- Static seal between a plastic box and its lid, in a cleaner that works 2 m under water (20 kPa outside, air inside).
- The box has a groove 3.0 mm wide and 1.85 mm deep. Its centreline is a rectangle of 162 x 104 mm with R22 corners.
- The lid is flat over the groove and is pulled down on the rim by 12 screws outside it.
- Chlorinated water outside; the box gets warm from its motors.
- A repair shop may open the lid, and the seal should go back in.
- 50,000 a year.

A cord cut to length would have a joint, and a joint is where such a seal leaks. This one is pressed as an endless ring, already in the shape of the groove, so it lies in the corners without being stretched. Silicone keeps its spring when warm.

The section is round, 2.4 mm across. With the lid down on the rim it is squeezed by (2.4 - 1.85) / 2.4 = 23 %. Its area of 4.5 mm² fills 82 % of the groove's 5.55 mm², so the rubber has somewhere to go and the lid can close fully. A flat strip of the same height would need much more force from plastic threads.

The part in CadQuery (millimetres):

```python
"""Lid gasket."""

import cadquery as cq

BOX_X = (-72, 90)
BOX_HALF = 52
BOX_R = 22
CORD = 2.4

box_plan = (
    cq.Workplane("XY")
    .moveTo(BOX_X[0] + BOX_R, BOX_HALF)
    .lineTo(BOX_X[1] - BOX_R, BOX_HALF)
    .tangentArcPoint((BOX_R, -BOX_R))
    .lineTo(BOX_X[1], -BOX_HALF + BOX_R)
    .tangentArcPoint((-BOX_R, -BOX_R))
    .lineTo(BOX_X[0] + BOX_R, -BOX_HALF)
    .tangentArcPoint((-BOX_R, BOX_R))
    .lineTo(BOX_X[0], BOX_HALF - BOX_R)
    .tangentArcPoint((BOX_R, BOX_R))
    .close()
)

result = (
    cq.Workplane("YZ", origin=(BOX_X[0] + BOX_R, BOX_HALF, 0))
    .circle(CORD / 2)
    .sweep(box_plan)
)
```
